In a robot's forearm a small motor turns the wrist. Your part holds that motor and ties the wrist's bearing housing to the forearm's two spars. We build 80 a year, two a robot.

Datum: the housing's top face, z toward the elbow. The housing is 46 mm across with a 28 mm bore; the upper bearing's outer ring lies 2 mm down and must be held there. M3 threads lie at (11.6, ±13.8) and (−12.7, ±12.7). The shaft's end stands 0.5 mm proud.

The motor is 28 mm across, with its face at z = 4.5, a 10 mm pilot 2 mm long, and four M2.5 threads on an 8.5 mm radius, on the x and y axes. The spars lie flat at y = ±19, with M3 screws at x = ±5.5, z = 11. An 11 x 5 mm cable plug passes at x = −18.

A guest may twist the hand with 15 N m. The cover leaves 48 mm inside.

Motor, bearing and housing share one axis, so this is a turned cup of 6061-T6, 46 mm across and 16 mm high, with flats milled on it.

A spigot 2 mm long enters the housing's bore. It centres the cup and holds the bearing's outer ring down. Inside it a 25 mm recess runs up to z = 1.5 and clears the shaft's end by 1 mm. Above that is a 3 mm floor for the motor, with a hole for its pilot and four countersunk M2.5 holes from below. The motor stands in a 28.4 mm pocket.

The flats lie 19 mm either side of the axis for the spars, each with two M3 threads. The 15 N m twist puts 15 / 0.038 / 2 = 200 N on each of the four screws. The wall there gives nearly 6 mm of thread.

Four M3 screws go down into the housing, their heads sunk in 6 mm wells below the rim. A 14 x 6 mm slot lets the cable through with its plug on.

CAD program (FreeCAD, mm):

```python
"""Wrist mount."""

import math
import FreeCAD as App
import Part
from FreeCAD import Vector

Y = Vector(0, 1, 0)
Z = Vector(0, 0, 1)
SIDES = (1, -1)  # the + and - side of an axis


def grid(x, y, at=(0, 0)):
    """The four corners (+-x, +-y) about a point."""
    return [(at[0] + i * x, at[1] + j * y) for j in SIDES for i in SIDES]


def circle_of(r, count, start=0.0):
    return [(r * math.cos(a), r * math.sin(a)) for k in range(count) for a in [math.radians(start + 360 * k / count)]]


def bearing_of(r, angle):
    """The point at radius r, so many degrees from -y toward +x."""
    return (r * math.sin(math.radians(angle)), -r * math.cos(math.radians(angle)))


CLEAR = {2.2: 2.5, 2.5: 2.9, 2.9: 3.3, 3: 3.4, 4: 4.5, 5: 5.5, 6: 6.6, 8: 9.0}
SUNK_HEAD = 2.24  # ISO 10642 head, in diameters
BEARINGS = {"6902": (15, 28, 7, 19.2), "6705": (25, 32, 4, 27.5), "6805": (25, 37, 7, 28.8)}  # bore, outside, width, inner ring
LEAD_IN = 0.5
SLIP = 0.04
ELBOW = (16, 44, 34, 34, grid(5.5, 11, (-34.5, 0)))
HORN_RISE = 2
ROLL_MOTOR = (28, 48)
ROLL_MOTOR_SCREWS = circle_of(8.5, 4)
ROLL_PILOT = 10
WRIST_D = 46
WRIST_MOUNT = 16
ROLL_SCREWS = [bearing_of(18, s * a) for s, angles in ((1, (40, 140)), (-1, (45, 135))) for a in angles]  # uneven, so that the cup fits one way only
ROLL_WAY, ROLL_WAY_SIZE = 18, (14, 6)  # a slot that lets a finished lead through with its plug
ROLL_LIP, ROLL_RECESS, ROLL_FLOOR, ROLL_GRIP = 2, 1.5, 3, 12
PAIR = 5.5


def level(points, z):
    return [(x, y, z) for x, y in points]


def drill(starts, way, d, depth):
    return [Part.makeCylinder(d / 2, depth, Vector(*at), way) for at in starts]


def countersink(starts, way, d, depth):
    heads = [
        Part.makeCone(SUNK_HEAD * d / 2, CLEAR[d] / 2, (SUNK_HEAD * d - CLEAR[d]) / 2, Vector(*at), way)
        for at in starts
    ]
    return drill(starts, way, CLEAR[d], depth) + heads


def block(xs, ys, zs):
    return Part.makeBox(*(abs(b - a) for a, b in (xs, ys, zs)), Vector(*(min(v) for v in (xs, ys, zs))))


def stepped(start, *steps, inside=False, edge=LEAD_IN):
    """(radius, z) along a shaft or bore, from steps (diameter, end). Outer corners get a chamfer; a circlip's groove stays sharp."""
    out, sign = [], -1 if inside else 1
    spans = list(zip([start] + [end for _, end in steps], steps))
    for k, (z0, (d, z1)) in enumerate(spans):
        def broken(other):
            if not 0 <= other < len(spans):
                return True
            return sign * (d - spans[other][1][0]) / 2 > edge + 0.6 and z1 - z0 > 2 * edge and not (inside and d < 15)
        out += [(d / 2 - sign * edge, z0), (d / 2, z0 + edge)] if d and broken(k - 1) else [(d / 2, z0)]
        out += [(d / 2, z1 - edge), (d / 2 - sign * edge, z1)] if d and broken(k + 1) else [(d / 2, z1)]
    return out


def half_section(outside, inside):
    """The face that a turned piece is revolved from."""
    points = [Vector(r, 0, z) for r, z in outside + inside[::-1]]
    return Part.Face(Part.makePolygon(points + points[:1]))


WRIST_ROWS = (11,)


def pairs(heights):
    return [(s * PAIR, v) for v in heights for s in SIDES]


WRIST_CUP = (WRIST_D, WRIST_MOUNT, ELBOW[3] / 2 + HORN_RISE, WRIST_ROWS)
LINK_FLAT = 27


def flat_depth(height):
    return min(LINK_FLAT, height - 3.5)


def mount_profile(d, height):
    outside = stepped(-ROLL_LIP, (BEARINGS["6902"][1] - SLIP, 0), (d, height), edge=0.3)
    return outside, stepped(-ROLL_LIP, (25, ROLL_RECESS), (ROLL_PILOT + 0.1, ROLL_RECESS + ROLL_FLOOR), (ROLL_MOTOR[0] + 0.4, height), inside=True, edge=0.3)


def cable_way(top, depth):
    length, width = ROLL_WAY_SIZE
    r, y = width / 2, (length - width) / 2
    left, right = -ROLL_WAY - r, -ROLL_WAY + r
    way = Part.Wire([
        Part.LineSegment(Vector(right, -y, top), Vector(right, y, top)).toShape(),
        Part.Arc(Vector(right, y, top), Vector(-ROLL_WAY, y + r, top), Vector(left, y, top)).toShape(),
        Part.LineSegment(Vector(left, y, top), Vector(left, -y, top)).toShape(),
        Part.Arc(Vector(left, -y, top), Vector(-ROLL_WAY, -y - r, top), Vector(right, -y, top)).toShape(),
    ])
    return Part.Face(way).extrude(Vector(0, 0, -depth))


def motor_mount(d, height, flat, rows):
    """A cup for a roll motor; its spigot holds the bearings down in the housing below."""
    mount = half_section(*mount_profile(d, height)).revolve(Vector(0, 0, 0), Z, 360)
    tools = []
    for s in SIDES:
        tools.append(block((-30, 30), (s * flat, s * 30), (height - flat_depth(height), height)))
        tools += drill([(x, s * flat, z) for x, z in pairs(rows)], Y * -s, 3, flat - 5)
    tools += countersink(level(ROLL_MOTOR_SCREWS, ROLL_RECESS), Z, 2.5, ROLL_FLOOR)
    tools += drill(level(ROLL_SCREWS, 0), Z, CLEAR[3], height)
    tools += drill(level(ROLL_SCREWS, ROLL_GRIP), Z, 6, height)
    tools.append(cable_way(height, height))
    for tool in tools:
        mount = mount.cut(tool)
    return mount.removeSplitter()


result = motor_mount(*WRIST_CUP)
Part.show(result)
```
